This part carries a vertical coolant pump's motor above a tank lid and its column below, over a 140 mm opening with four 5/16 in bolts on a 171.5 mm circle. In mm from the lid's top face and the shaft axis, the column's 137 disc seats at 2 on four M6 bolts (radius 57.5; 45, 135, 225, 310°), its 22 riser, 48 out at 270° with a 25×2.5 O-ring, feeds a sideways 3/4 in NPT outlet at 23, a 6204 bearing stands at 33 to 47 under two M5-screwed retainers (radius 37; 0, 180°), and the motor frame's 117 bore seats at 44 under three M5 tie bolts (radius 71; 59, 179, 299°). The bearing takes 266 N sideways, coolant reaches 1.25 bar, a V-ring on the 17 mm shaft runs at 27, the rotor's air gap is 0.3 mm, and 3,000 are made a year.

One piece has to hold the tank joint, the delivery passage and the motor's alignment. At 3,000 a year a cored sand casting in iron needs only a pattern and core box.

The bearing bore, the frame's spigot and its seat are turned from above in one chucking, because a 0.3 mm air gap leaves little room for eccentricity.

A square flange, about 162 mm wide and 7 mm thick, puts metal in the corners, where the bolt circle falls. It laps the lid opening by about 10.5 mm at its narrowest.

The space under the 7 mm deck is hollow, with outer walls of 6 to 8 mm. Solid metal stays round the bearing, the column bolts and the outlet. Under the retainer screws the deck is 17 mm thick, so their 12 mm drillings stay blind and let no mist into the motor.

The O-ring's recess is 1.9 mm deep, which squeezes the 2.5 mm cord by 24%.

The model, in CadQuery:

```python
"""Flange housing."""

import math
import cadquery as cq

STOCK, DRAFT = 2.5, 1.5  # sand castings: machining stock, and draft in degrees
SLOPE = math.tan(math.radians(DRAFT))
PLAY = 0.05  # comes off the diameter of each spigot
EDGE = 0.4  # the break on cut edges that a hand meets
PITCH = {2.5: 0.45, 4: 0.7, 5: 0.8, 6: 1}
RUN_OUT = 3  # drilled beyond a blind thread
FLANGE, FLANGE_T, FLANGE_CORNERS = 162, 7, 197
MOUNTS, MOUNT_HOLE = (171.5 / 2, 4, 45), 10  # for 5/16 in bolts on washers
SEAT_D, SEAT_TOP_D, SEAT_H = 140, 132, 44
SPIGOT_H, RECESS = 3, 2
DECK, DECK_T = SEAT_H + SPIGOT_H, 7  # the motor's floor
SEAT_RIM = SEAT_D / 2 - (SEAT_D - SEAT_TOP_D) / 2 * (SEAT_H - FLANGE_T) / (DECK + STOCK - FLANGE_T)  # the cone's radius under the frame
ROOM_D, BEARING_HUB_D, BEARING_HUB_Z = 126, 60, 27
TIES = (71, 3, 59)
TIE_BOSS, TIE_BOSS_H, TIE_TAP = (19, 16), 41, (5, 13)  # the tie bolts take 3 Nm
OUTLET_Z, OUTLET_FACE, OUTLET_W = 23, 78, 40
NPT_D = 26.39
NPT_TAPER = 1 / 16
NPT_DEPTH = 16
OUTLET_BORE, OUTLET_DEPTH = 22.5, 34
ORING_D = 30
ORING_SEAT = 1.9
LOWER_BEARING = (20, 47, 14)
RETAINERS = (37, 2, 0)
RETAINER_TAP = (5, 9)
TOP_DISC = 137
RISER_Y = -48
RISER_BORE = 22
BOLTS = 57.5, (45, 135, 225, 310)  # the last is out of step, so the column fits one way only
BOLT_TAP = (6, 13)
LOWER_BORE = 117
SHAFT_D = 17


def turned(*corners):
    """A solid turned about Z from a closed half section (r, z)."""
    return cq.Workplane("XZ").polyline(corners).close().revolve(360, (0, 0, 0), (0, 1, 0))


def polar(radius, angle):
    return radius * math.cos(math.radians(angle)), radius * math.sin(math.radians(angle))


def spots(radius, angles):
    return [polar(radius, angle) for angle in angles]


def ring(radius, count, start, z=0):
    """Evenly spaced places around Z, at height z."""
    return cq.Workplane("XY", origin=(0, 0, z)).polarArray(radius, start, 360, count)


def placed(tool, places):
    """A copy of the tool at each of the places."""
    return places.eachpoint(lambda loc: tool.val().moved(loc), True)


def broken_rim(r, z):
    """(r, z) of a turned break between a face and a cast rim; it runs on past the skin."""
    return [(r - EDGE, z), (r + 1, z - EDGE - 1)]


def tapped(d, depth):
    """A blind tapped hole, down from its mouth."""
    drill = (d - PITCH[d]) / 2
    return turned((0, 0), (d / 2, 0), (d / 2, -depth), (drill, -depth), (drill, -depth - RUN_OUT), (0, -depth - RUN_OUT))


def splash_room():
    roof, wall, hub, face = DECK - DECK_T, ROOM_D / 2, BEARING_HUB_D / 2, BEARING_HUB_Z - 1.5
    # cored under the bearing
    hollow = turned((0, -STOCK), (wall, -STOCK), (wall - 2.5, roof), (hub, roof), (hub - 0.5, face), (0, face))
    column = cq.Workplane("XY", origin=(BOLTS[0] + 5, 0, roof)).slot2D(28, 18).extrude(-DECK, taper=DRAFT)
    for angle in BOLTS[1]:
        hollow = hollow.cut(column.rotate((0, 0, 0), (0, 0, 1), angle))
    hollow = hollow.cut(cq.Workplane("XY", origin=(0, RISER_Y, roof)).rect(OUTLET_W, 53).extrude(-DECK, taper=DRAFT))
    hollow = hollow.edges().filter(lambda e: e.BoundingBox().zlen > roof and abs(e.Center().y) > 1).fillet(4)
    hollow = hollow.edges(">Z").fillet(2.5)
    # keeps the retainers' screw holes blind
    return hollow.cut(
        cq.Workplane("XY", origin=(0, 0, roof)).slot2D(2 * RETAINERS[0] + 13, 13).extrude(-10, taper=DRAFT)
    )


def housing_casting():
    top = DECK + STOCK
    rim = FLANGE_CORNERS / 2 + STOCK
    casting = (
        cq.Workplane("XY", origin=(0, 0, -STOCK))
        .rect(FLANGE, FLANGE)
        .extrude(STOCK + FLANGE_T, taper=DRAFT)
        .intersect(turned((0, -10), (rim, -10), (rim - 0.6, 10), (0, 10)))
        .faces(">Z").edges().fillet(0.8)
    )
    seat = (
        turned((0, 0), (75, 0), (75, FLANGE_T), (SEAT_D / 2, FLANGE_T), (SEAT_TOP_D / 2, top), (0, top))
        .edges("%CIRCLE").edges(cq.selectors.RadiusNthSelector(1)).fillet(2)
    )
    boss = (
        cq.Workplane("XY", origin=(0, 0, FLANGE_T - 1))
        .placeSketch(cq.Sketch().rect(*TIE_BOSS).vertices().fillet(3))
        .extrude(TIE_BOSS_H - FLANGE_T + 1, taper=2)
        .faces(">Z").edges().fillet(1)
    )
    port = (
        cq.Workplane("XZ", origin=(0, -50, 0))
        .moveTo(-OUTLET_W / 2, 0)
        .lineTo(OUTLET_W / 2, 0)
        .lineTo(OUTLET_W / 2 - 1, OUTLET_Z)
        .threePointArc((0, OUTLET_Z + OUTLET_W / 2 - 1), (1 - OUTLET_W / 2, OUTLET_Z))
        .close()
        .extrude(40)
    )
    end = -OUTLET_FACE - STOCK
    drafted = (
        cq.Workplane("YZ")
        .polyline([(-40, -10), (end - 10 * SLOPE, -10), (end + 60 * SLOPE, 60), (-40, 60)])
        .close()
        .extrude(OUTLET_W, both=True)
    )
    return casting.union(seat).union(placed(boss, ring(*TIES))).union(port.intersect(drafted))


bore, floor, top = LOWER_BEARING[1] / 2, DECK - LOWER_BEARING[2], DECK + STOCK
spigot, corner = (LOWER_BORE - PLAY) / 2, FLANGE_CORNERS / 2

housing = housing_casting().cut(splash_room())
housing = housing.cut(
    turned((0, -STOCK), (110, -STOCK), (110, DECK), (corner - EDGE, FLANGE_T), (corner, FLANGE_T - EDGE), (corner, 0),
           (TOP_DISC / 2, 0), (TOP_DISC / 2, RECESS), (0, RECESS))
)
housing = housing.newObject(housing.faces("<Z").val().outerWire().Edges()).chamfer(EDGE)
housing = housing.cut(
    turned((0, top), (0, floor - 1.5), (bore - 3, floor - 1.5), (bore - 3, floor), (bore, floor), (bore, DECK - 0.5), (bore + 0.5, DECK),
           (spigot - 0.5, DECK), (spigot, DECK - 0.5), (spigot, SEAT_H), *broken_rim(SEAT_RIM, SEAT_H), (70, top))
)
housing = housing.cut(cq.Workplane("XY").circle(SHAFT_D / 2 + 0.5).extrude(DECK, both=True))
housing = housing.cut(cq.Workplane("XY").circle(bore - 3).extrude(BEARING_HUB_Z))  # the face that the V-ring runs on

housing = housing.cut(ring(*MOUNTS).circle(MOUNT_HOLE / 2).extrude(DECK, both=True))
housing = housing.edges("%CIRCLE").filter(lambda e: abs(e.radius() - MOUNT_HOLE / 2) < 1e-3).chamfer(EDGE)

bolt_tap = tapped(*BOLT_TAP).rotate((0, 0, 0), (1, 0, 0), 180)
housing = housing.cut(placed(bolt_tap, cq.Workplane("XY", origin=(0, 0, RECESS)).pushPoints(spots(*BOLTS))))
riser = cq.Workplane("XY", origin=(0, RISER_Y, RECESS))
housing = housing.cut(riser.circle(RISER_BORE / 2).extrude(OUTLET_Z - RECESS))
housing = housing.cut(riser.circle(ORING_D / 2).extrude(ORING_SEAT))

housing = housing.cut(placed(tapped(*TIE_TAP), ring(*TIES, z=TIE_BOSS_H)))
housing = housing.cut(placed(tapped(*RETAINER_TAP), ring(*RETAINERS, z=DECK)))

outlet = cq.Workplane("XZ", origin=(0, -OUTLET_FACE, OUTLET_Z))
thread = cq.Solid.makeCone(
    NPT_D / 2, (NPT_D - NPT_TAPER * NPT_DEPTH) / 2, NPT_DEPTH, cq.Vector(0, -OUTLET_FACE, OUTLET_Z), cq.Vector(0, 1, 0)
)
housing = housing.cut(outlet.circle(16).extrude(5))  # spot face
housing = housing.cut(cq.Workplane(obj=thread))
housing = housing.cut(outlet.circle(OUTLET_BORE / 2).extrude(-OUTLET_DEPTH))

result = housing
```
